This is the one structure of a 51 g indoor quadcopter, and it guards the rotors. Origin on the floor at the centre, y to the nose, z up.

- Motors at x, y = ±28.57, seated at z = 2.2. Each takes three M1.4 x 3.5 screws from below on a 6.6 circle, threaded 1.8 deep, and has a 3.3 shaft collar reaching 0.7 below its seat, with the shaft's end at 1.2. Three wires leave each inward.
- Propellers: 45 diameter, z = 9.3 to 14.4, 0.4 N each.
- Boards: four rubber dampers on the x and y axes, 18.03 out, standing at z = 10.2. Bore 2.5, flared to 3.3 over the lowest 1.6, free up to z = 14.8. M1.4 tapping screws come down them, the longest to z = 10.3. The lower board is 1 thick, with its underside at z = 12.4; it is rounded 2.6 about each damper's axis, and widens from there at 45° to arms 12.4 wide.
- Battery: up to 16 wide, 5.8 to 6.5 thick, underside at z = 1.2, slid in along y by hand and gripped.

It must survive a 2 m fall. Stay within 120 square. 50,000 a year, from a tool without slides.

A fall puts 1 J into this part, so it should bend and spring back: polypropylene, injection moulded in a straight pull.

Each rotor gets a ring with a 1.2 mm wall, a bore of about 47.3 mm and a lip flared to 52 mm. The blade tips have about 1.2 mm. Six struts, 1.65 mm wide, run to a 1.7 mm pad, which leaves the motor screws their 1.8 mm of thread. They stand in pairs, and the wires pass between two of them. Two webs tie each ring to its neighbour.

The posts are 2.7 mm thick, 0.2 over the dampers' bore, with roots flared to 3.3 mm. Their pilots end at z = 9.8, 0.5 mm below the longest screws.

The battery rests on two straps under a 0.8 mm bridge. A runner on the bridge stands 5.5 mm above the straps, so even a 5.8 mm pack lifts it 0.3 mm. Bridge and straps don't overlap in plan, which is why no slide is needed. But under the bridge only the tool's lower half reaches the rails' inner faces. With the straps' lean of 0.7° they would widen upward there, an undercut of 0.03 mm a side, so they lean the other way: 8.15 mm from the middle at the bridge, 8.18 mm at the rails' underside. They turn back between bridge and straps, where the tool is open both ways.

The model, in CadQuery:

```python
"""Frame."""

import math
import cadquery as cq

WHEELBASE = 80.8
ARM = WHEELBASE / 2 / math.sqrt(2)  # each rotor axis from the middle, along x and y
STACK_SQUARE = 25.5  # whoop board pattern, turned 45 degrees
POST_AT = STACK_SQUARE / math.sqrt(2)
DRAFT = 0.6
DUCT_TOP, DUCT_WAIST, DUCT_BOTTOM = 15, 12, 9.4
LIP_R, LIP_H, MOUTH_R, THROAT_R, DUCT_WALL = 26, 0.8, 25, 23.6, 1.2
PAD_Z, PAD_T, PAD_R, PAD_HOLE = 0.5, 1.7, 5.9, 3.9
PAD_TOP = PAD_Z + PAD_T
STRUT_W, STRUT_ROUND, STRUT_LEVEL_TO = 1.65, 0.45, 9
STRUT_OUTSIDE = [(19.2, 1.25), (25.65, 8.4)]  # (r, z) where the bend up to the ring begins and ends
STRUT_INSIDE = [(18.6, 3), (23.55, 8.5)]
PAIR_AT, PAIR_OPEN = 298, 40  # the pair of struts that the front left motor's wires run between
NOTCH_R, BAY_R = 1.9, 2.5  # window corners at the pad
MOTOR_PCD, MOTOR_SCREW_HOLE = 6.6, 1.5  # whoop motor pattern: 3 x M1.4 on a 6.6 circle
OUTER_WEB_AT, OUTER_WEB_R, OUTER_WEB_T, OUTER_WEB_SPAN = 38.2, 11, 1.4, 78
INNER_WEB_AT, INNER_WEB_R, INNER_WEB_T, INNER_WEB_SPAN = 24.1, 14, 1.7, 46
WEB_BOTTOM = 9.8
EYE_AT, EYE_D, EYE_HOLE = 23.8, 3, 1.1
BOSS_D, BOSS_Z, BOSS_TOP, TIE_W = 6.2, 9.2, 10.2, 1.2
LIP_TIE_AT = POST_AT + 0.7  # clear of the sprung board
LIP_TIE = [(5.3, BOSS_Z), (6.8, WEB_BOTTOM), (6.8, DUCT_TOP), (4.2, DUCT_TOP), (4.1, DUCT_WAIST - 0.5), (3, BOSS_TOP)]  # (x, z)
POST_D, PILOT_D, ROOT_D, ROOT_H = 2.7, 1.15, 3.3, 1.6  # pilot for an M1.4 tapping screw; the root flares against a crash
PILOT_FLOOR = 9.8  # a turn under the tips of the longest screws, which reach through the posts and stiffen them
PACK_H = 6
PACK_Z = 1.2
TUNNEL_W, TUNNEL_H, MOUTH_L, MOUTH_FLARE = 16.2, 6.7, 0.7, 0.25  # takes packs up to 16 x 6.5; every edge that a pack meets is bevelled
STRAP_FROM, STRAP_TO, STRAP_T, CRADLE_WALL = 7, 11.5, 1, 1.15
BRIDGE_W, BRIDGE_T, RUNNER_W, PACK_GRIP = 11, 0.8, 1.6, 0.5
RAIL_Z, CRADLE_TOP, CRADLE_LEAN, KNEE_R = 5.4, PACK_Z + TUNNEL_H + BRIDGE_T, 0.09, 27.3
BOARD_Z = 12.4
BOARD_T = 1
DAMPER_FLANGE = BOARD_Z - BOSS_TOP
DAMPER_H = 2 * DAMPER_FLANGE + BOARD_T
DAMPER_TOP = BOSS_TOP + DAMPER_H
SPIGOT_L = 0.8
DAMPER_BORE = 1.5  # of a second damper above each post; the one round the post has 2.5
POST_TOP = DAMPER_TOP - SPIGOT_L


def polar(r, angle):
    return r * math.cos(math.radians(angle)), r * math.sin(math.radians(angle))


def both_sides(half):
    """A closed outline from the points of its right half, bottom to top."""
    return [*half, *[(-x, y) for x, y in reversed(half)]]


def duct_room():
    """The room inside one duct, down to its struts and motor pad."""
    return (
        cq.Workplane("XZ")
        .moveTo(0, PAD_TOP)
        .lineTo(STRUT_LEVEL_TO, PAD_TOP)
        .tangentArcPoint(STRUT_INSIDE[0], relative=False)
        .tangentArcPoint(STRUT_INSIDE[1], relative=False)
        .lineTo(THROAT_R + 0.15, DUCT_WAIST)
        .tangentArcPoint((MOUTH_R, DUCT_TOP), relative=False)
        .lineTo(MOUTH_R, DUCT_TOP + 1)
        .lineTo(0, DUCT_TOP + 1)
        .close()
        .revolve(360, (0, 0, 0), (0, 1, 0))
    )


def strut_window(opening, corner):
    """The window between two struts that open by this angle, along +x."""
    half = math.radians(opening / 2)
    apex = STRUT_W / 2 / math.sin(half)
    near, far = [(x, (x - apex) * math.tan(half)) for x in (PAD_R, LIP_R + 2)]
    nose = [(apex, 0)] if opening == PAIR_OPEN else [near, (near[0], -near[1])]
    window = cq.Sketch().polygon([*nose, (far[0], -far[1]), far, nose[0]]).vertices("<X").fillet(corner)
    return cq.Workplane("XY").placeSketch(window).extrude(DUCT_TOP, taper=DRAFT)


def duct():
    """The front left duct about its own axis: ring, six struts and the motor pad."""
    (r1, z1), (r2, z2) = STRUT_OUTSIDE
    rise = math.atan2(z1 - PAD_Z, r1 - STRUT_LEVEL_TO)
    bend = math.atan2(z2 - z1, r2 - r1)
    steep = math.degrees(2 * (bend - rise))  # slope of the struts where the bend ends
    part = (  # a bowl, of which the windows leave pad and struts
        cq.Workplane("XZ")
        .moveTo(0, PAD_Z)
        .lineTo(STRUT_LEVEL_TO, PAD_Z)
        .tangentArcPoint(STRUT_OUTSIDE[0], relative=False)
        .tangentArcPoint(STRUT_OUTSIDE[1], relative=False)
        .polarLine(DUCT_TOP - LIP_H / 2 - z2, steep)
        .hLineTo(0)
        .close()
        .revolve(360, (0, 0, 0), (0, 1, 0))
    )
    notch = strut_window(PAIR_OPEN, NOTCH_R)
    wide = strut_window(120 - PAIR_OPEN, BAY_R)
    for turn in (0, 120, 240):
        part = part.cut(notch.rotate((0, 0, 0), (0, 0, 1), PAIR_AT + turn))
        part = part.cut(wide.rotate((0, 0, 0), (0, 0, 1), PAIR_AT + 60 + turn))
    part = part.faces("<Z").edges().filter(lambda e: e.Center().Length < STRUT_LEVEL_TO - 0.3).fillet(STRUT_ROUND)
    ring = (  # the ring, with its flared lip
        cq.Workplane("XZ")
        .moveTo(THROAT_R + DUCT_WALL, DUCT_BOTTOM)
        .lineTo(THROAT_R + DUCT_WALL + 0.15, DUCT_WAIST)
        .tangentArcPoint((LIP_R, DUCT_TOP - LIP_H), relative=False)
        .lineTo(LIP_R, DUCT_TOP)
        .lineTo(THROAT_R - 1, DUCT_TOP)
        .lineTo(THROAT_R - 1, DUCT_BOTTOM)
        .close()
        .revolve(360, (0, 0, 0), (0, 1, 0))
    )
    holes = (
        cq.Workplane("XY")
        .circle(PAD_HOLE / 2)  # frees the motor's shaft collar
        .polarArray(MOTOR_PCD / 2, PAIR_AT + 60, 360, 3)
        .circle(MOTOR_SCREW_HOLE / 2)
        .extrude(DUCT_BOTTOM)
    )
    return part.union(ring).cut(duct_room()).cut(holes)


def web(at, radius, thick, span):
    """A web that bows in between the two front ducts."""
    lean = (DUCT_TOP - WEB_BOTTOM) * math.tan(math.radians(DRAFT))
    end = cq.Plane(origin=(0, at + radius, 0), xDir=(*polar(1, -90 - span / 2), 0), normal=(*polar(1, -180 - span / 2), 0))
    outline = both_sides([(thick / 2 - lean, WEB_BOTTOM), (thick / 2, DUCT_TOP)])
    return (
        cq.Workplane(end)
        .polyline([(radius + x, z) for x, z in outline])
        .close()
        .revolve(span, (0, 0, 0), (0, 1, 0))
    )


def bay():
    """What lies between the two front ducts: two webs, an eyelet, and a board post on its boss."""
    # ties from the boss up to the lip of each duct
    ties = cq.Workplane("XZ", origin=(0, LIP_TIE_AT, 0)).polyline(both_sides(LIP_TIE)).close().extrude(TIE_W, both=True)
    drafted = (
        cq.Workplane("XY", origin=(0, LIP_TIE_AT, DUCT_TOP))
        .rect(POST_AT, TIE_W + 0.1)
        .extrude(BOSS_Z - DUCT_TOP, taper=DRAFT)
    )
    eyelet = cq.Workplane("XY", origin=(0, EYE_AT, DUCT_TOP)).circle(EYE_D / 2).extrude(BOSS_Z - DUCT_TOP, taper=DRAFT)
    boss = cq.Workplane("XY", origin=(0, POST_AT, BOSS_Z)).circle(BOSS_D / 2).extrude(BOSS_TOP - BOSS_Z)
    tie = (
        cq.Workplane("XY", origin=(0, (POST_AT + EYE_AT) / 2, BOSS_Z))
        .rect(TIE_W, EYE_AT - POST_AT)
        .extrude(BOSS_TOP - BOSS_Z)
    )
    tie_end = (  # the tie runs up the eyelet
        cq.Workplane("YZ", origin=(0, EYE_AT - EYE_D / 2, 0))
        .polyline([(-0.3, BOSS_TOP), (0.5, BOSS_TOP), (0.5, DUCT_TOP), (-0.03, DUCT_TOP)])
        .close()
        .extrude(TIE_W / 2, both=True)
    )
    post = cq.Workplane("XY", origin=(0, POST_AT, BOSS_TOP)).circle(POST_D / 2).extrude(POST_TOP - BOSS_TOP, taper=DRAFT)
    part = (
        ties.intersect(drafted)
        .union(web(OUTER_WEB_AT, OUTER_WEB_R, OUTER_WEB_T, OUTER_WEB_SPAN))
        .union(web(INNER_WEB_AT, INNER_WEB_R, INNER_WEB_T, INNER_WEB_SPAN))
        .union(eyelet)
        .union(boss)
        .union(tie)
        .union(tie_end)
        .union(post)
        .union(cq.Solid.makeCone(ROOT_D / 2, POST_D / 2 - 0.05, ROOT_H, cq.Vector(0, POST_AT, BOSS_TOP)))
        .cut(cq.Solid.makeCone(PILOT_D / 2 - 0.06, PILOT_D / 2, POST_TOP - PILOT_FLOOR, cq.Vector(0, POST_AT, PILOT_FLOOR)))
        # leads the screw in
        .cut(cq.Solid.makeCone(PILOT_D / 2 - 0.05, DAMPER_BORE / 2 + 0.05, 0.3, cq.Vector(0, POST_AT, POST_TOP - 0.3)))
        .cut(cq.Solid.makeCone(EYE_HOLE / 2 + 0.06, EYE_HOLE / 2, DUCT_TOP - BOSS_Z, cq.Vector(0, EYE_AT, BOSS_Z)))
    )
    for x in (-ARM, ARM):  # all ends in the middle of the duct walls
        part = part.cut(cq.Solid.makeCone(THROAT_R + DUCT_WALL / 2, MOUTH_R + 0.3, DUCT_TOP - BOSS_Z, cq.Vector(x, ARM, BOSS_Z)))
    return part


def pack_tunnel():
    """The room between the cradle's walls, from its middle out past the front strap. Its floor falls away at both edges of the strap, and its walls flare at the mouth. Under the bridge they widen downward, for there the tool's lower half forms them."""
    sections = []
    for y, foot, head, flare, drop in ((0, 1.5, 0.5, 0, 1), (BRIDGE_W / 2 + 0.1, 1.5, 0.5, 0, 1), (STRAP_FROM, 0, 1, 0, 1), (STRAP_FROM + MOUTH_L, 0, 1, 0, 0),
                                       (STRAP_TO - MOUTH_L, 0, 1, 0, 0), (STRAP_TO, 0, 1, 1, 1), (STRAP_TO + 2, 0, 1, 1, 1)):  # foot and head as parts of the lean
        half = TUNNEL_W / 2 + flare * MOUTH_FLARE
        outline = both_sides([(half + foot * CRADLE_LEAN, PACK_Z - drop * MOUTH_FLARE), (half + head * CRADLE_LEAN, CRADLE_TOP)])
        section = cq.Sketch().polygon([*outline, outline[0]]).vertices("<Y").fillet(0.5)
        sections.append(section.moved(cq.Location(cq.Vector(0, 0, -y))))
    return cq.Workplane("XZ").placeSketch(*sections).loft(ruled=True)


def cradle():
    """Two straps under the pack, a rail on each side, a bridge over it, and knees out to the innermost struts."""
    outside, knee_at, ceiling = TUNNEL_W / 2 + CRADLE_WALL, PAIR_AT + PAIR_OPEN / 2, PACK_Z + TUNNEL_H
    along = (*polar(1, knee_at), 0)
    lip = DUCT_TOP - LIP_H / 2
    drafted = (
        cq.Workplane(cq.Plane(origin=(-ARM, ARM, DUCT_TOP), xDir=along, normal=(0, 0, 1)))
        .rect(3 * KNEE_R, STRUT_W)
        .extrude(-DUCT_TOP, taper=DRAFT)
    )
    knees = (
        cq.Workplane(cq.Plane(origin=(-ARM, ARM, 0), xDir=along, normal=(*polar(1, knee_at - 90), 0)))
        .polyline([(22.4, 3.9), (KNEE_R - 0.1, 3.4), (KNEE_R, CRADLE_TOP), (LIP_R + 0.2, DUCT_WAIST - 1), (LIP_R + 0.08, lip), (MOUTH_R + 0.3, lip), (THROAT_R + 0.5, CRADLE_TOP)])
        .close()
        .extrude(STRUT_W, both=True)
        .intersect(drafted)
        .mirror("YZ", union=True)
        .mirror("XZ", union=True)
    )
    straps = (
        cq.Workplane("XY", origin=(0, 0, CRADLE_TOP))
        .rarray(1, STRAP_FROM + STRAP_TO, 1, 2)
        .rect(2 * outside, STRAP_TO - STRAP_FROM)
        .extrude(PACK_Z - STRAP_T - CRADLE_TOP, taper=DRAFT)
        .faces("<Z")
        .edges("<X or >X")
        .fillet(CRADLE_WALL)
    )
    rails = (
        cq.Workplane("XZ")
        .polyline(both_sides([(outside - 0.2, RAIL_Z), (outside - 0.15, CRADLE_TOP)]))
        .close()
        .extrude(STRAP_FROM + 0.2, both=True)
    )
    flat, edge = BRIDGE_W / 2 - MOUTH_L, BRIDGE_W / 2
    bridge = (  # the bridge, bevelled under both edges
        cq.Workplane("YZ")
        .polyline(both_sides([(flat, ceiling), (edge, ceiling + MOUTH_FLARE), (edge, CRADLE_TOP)]))
        .close()
        .extrude(outside - CRADLE_WALL / 2, both=True)
    )
    ends = [(way * (BRIDGE_W / 2 - 0.1), ceiling + MOUTH_FLARE + 0.05) for way in (-1, 1)]
    runner = (  # its runner, which ramps both ways
        cq.Workplane("YZ")
        .moveTo(*ends[0])
        .threePointArc((0, PACK_Z + PACK_H - PACK_GRIP), ends[1])
        .close()
        .extrude(RUNNER_W / 2, both=True)
    )
    tunnel = pack_tunnel()
    return straps.union(rails).union(knees).cut(tunnel).cut(tunnel.mirror("XZ")).union(bridge).union(runner)


def make_frame():
    left = duct().translate((-ARM, ARM, 0))
    frame = left.mirror("YZ", union=True).mirror("XZ", union=True)
    between = bay()
    for angle in (0, 90, 180, 270):
        frame = frame.union(between.rotate((0, 0, 0), (0, 0, 1), angle))
    return frame.union(cradle())


result = make_frame()
```
